Please design the small gear that turns a toy arm's large lifting gear. The large gear is acetal, with 92 teeth, module 0.8 and a 25° pressure angle; its axis is 41.6 mm away.

Measure from the outer face of the fixed collar round the shaft, at z = 0, away from the gearbox. The large gear's teeth lie from z = 2.2 to 9.2 mm. The shaft offers a hexagon from z = 0.3 to 7.7, 5.1 mm across flats narrowing to 5.0. A 2.6 mm screw goes into its end. Nothing but the screw's head may stand beyond z = 10.5.

The torque reaches 0.2 N m in both directions, then a clutch slips. The gear is in the open, so expect dust and fingers. We build 50,000 cars a year, with one of these in each.

Twelve teeth fit the 41.6 mm centre distance at module 0.8. At 0.2 N m they carry 0.2/0.0048 = 42 N. Over the mating 7 mm that is roughly 42 / (7 × 0.8 × 0.3) = 25 MPa, which PA6 bears. Nylon also runs better against the acetal gear than a second acetal part would, important where dust gets in.

The teeth are 7.7 mm wide and overlap the large gear at both sides, so a little end play does not shorten the contact. An 8 mm collar carries the hexagon back toward the gearbox and uses its full 7.4 mm length.

The hexagonal hole tapers with the shaft, so the screw draws it tight. A 2 mm web with a 2.8 mm hole closes the far end and takes the screw's head. The hexagon's corners point into teeth, not into the gaps, so about 1.2 mm remains between the hexagon and the tooth roots.

It is injection moulded, gated on the end face, away from the teeth.

The pinion's own shape can't keep fingers out: left bare, its teeth and the large gear's would draw a fingertip in with up to 42 N, in either direction. I therefore ask the mast's designer for a fixed guard, and the car must not be sold without it. It is an ABS block, screwed to the mast's face behind the pinion, as wide as the mast (26 mm) and reaching to z = 10, 0.3 mm past the pinion's end. A 13.2 mm bore leaves 1 mm round the pinion's teeth, which measure 11.2 mm over their tips. A hollow of 38.5 mm radius about the large gear's axis leaves 1 mm under that gear's teeth. The block thus fills the wedge on both sides of the mesh, and no gap over 4 mm remains. The bore is open at its end, so the pinion and its screw go in after the block. A 0.5 mm stainless steel plate on the block then covers the end of the mesh, where a fingertip could still be nipped; a moulded wall would have only 0.8 mm before z = 10.5. The plate lies from z = 10 to 10.5 and reaches 10 mm from the pinion's axis toward the large gear's, past that gear's tooth roots at 5.9 mm. A 6 mm hole clears the screw's 5 mm head. The plate is folded over the block's sides and screwed there, so that no other head stands beyond z = 10.5.

The model, in build123d:

```python
"""Lift pinion. The fixed collar's outer face, z = 0 in the brief, lies at z = 28.3 here."""

from math import acos, cos, degrees, pi, radians, sin, sqrt, tan
from build123d import *

DRAFT = 1
FINE_DRAFT = 0.6
BAR_T = 10
MAST_Y = 37
MODULE = 0.5
PRESSURE_ANGLE = 25
LINK_T = 6
TIE_L = 30
BIG_MODULE = 0.8
BIG_TEETH = (12, 92, 0.1)
BIG_BACK = 1.5
PINION_FACE = 7.7
LIFT_T = 18
LIFT_HEX = 5


def polar(r, angle, about=(0, 0)):
    return about[0] + r * cos(radians(angle)), about[1] + r * sin(radians(angle))


MAST_FACE = MAST_Y + BAR_T / 2
LADDER_Y = TIE_L / 2 + LINK_T
PINION_SEAT = LIFT_T + BAR_T + 0.6
PINION_L = MAST_FACE + LIFT_T - LADDER_Y - BIG_BACK + 0.5 - PINION_SEAT
CUT = Mode.SUBTRACT


def inset(sketch, amount):
    with BuildSketch() as smaller:
        add(sketch)
        offset(amount=-amount, kind=Kind.INTERSECTION)
    return smaller.sketch


def taper(sketch, z0, z1, mode=Mode.ADD, draft=DRAFT, plane=Plane.XY):
    """Extrudes a sketch from z0 to z1 over the plane; it narrows toward z1 by the draft, or widens if that is negative."""
    if draft < 0:
        sketch, z0, z1, draft = inset(sketch, abs(z1 - z0) * tan(radians(draft))), z1, z0, -draft
    with BuildPart(mode=Mode.PRIVATE) as feature:
        extrude(sketch, abs(z1 - z0), dir=(0, 0, 1), taper=draft)
        if z1 < z0:
            mirror(about=Plane.XY, mode=Mode.REPLACE)
    add(plane.offset(z0).location * feature.part, mode=mode)


def circles(points, d):
    with BuildSketch() as sketch:
        with Locations(*points):
            Circle(d / 2)
    return sketch.sketch


def boss(points, d, z0, z1, mode=Mode.ADD, draft=FINE_DRAFT, plane=Plane.XY):
    taper(circles(points, d), z0, z1, mode, draft, plane)


def bore(points, d, z0, z1, draft=0, plane=Plane.XY):
    boss(points, d, z0, z1, CUT, draft, plane)


def polygon(points):
    with BuildSketch() as sketch:
        with BuildLine():
            Polyline(*points, close=True)
        make_face()
    return sketch.sketch


def hexagon(across_flats):
    return polygon([polar(across_flats / sqrt(3), 60 * k) for k in range(6)])


def tip_radius(teeth, small, module=MODULE):
    return module * (teeth[0] / 2 + 0.9 + teeth[2] if small else teeth[1] / 2 + 0.95 - teeth[2])


def gear(teeth, small, module=MODULE):
    """Involute outline of a pair's pinion (small) or wheel, with fully rounded roots, a tooth on +x and 0.1 of backlash in the pair."""
    count, shift, thinning = (teeth[0], teeth[2], 0.06) if small else (teeth[1], -teeth[2], 0.04)
    pitch, pressure = module * count / 2, radians(PRESSURE_ANGLE)
    base, root, tip = pitch * cos(pressure), pitch - module * (1.25 - shift), tip_radius(teeth, small, module)
    involute = lambda angle: tan(angle) - angle
    half = lambda r: degrees((pi / 2 + 2 * shift * tan(pressure) - thinning / module) / count + involute(pressure) - involute(acos(min(1, base / r))))
    foot = max(base, root + 0.25 * module)
    with BuildLine(mode=Mode.PRIVATE) as tooth:
        for side in (-1, 1):
            ThreePointArc(*[polar(r, side * half(r)) for r in (foot, (foot + tip) / 2, tip)])
        Line(polar(tip, -half(tip)), polar(tip, half(tip)))
        ThreePointArc(polar(foot, half(foot)), polar(root, 180 / count), polar(foot, 360 / count - half(foot)))
    with BuildSketch() as sketch:
        make_face([Rot(0, 0, 360 * k / count) * edge for k in range(count) for edge in tooth.edges()])
    return sketch.sketch


O = [(0, 0)]

end = PINION_SEAT + PINION_L
with BuildPart() as pinion:
    boss(O, 8, end - PINION_FACE, PINION_SEAT)
    taper(gear(BIG_TEETH, True, BIG_MODULE), end - PINION_FACE, end, draft=0)
    taper(hexagon(LIFT_HEX), end - 2, PINION_SEAT, CUT, -FINE_DRAFT)
    bore(O, 2.8, PINION_SEAT, end)

result = pinion.part
```
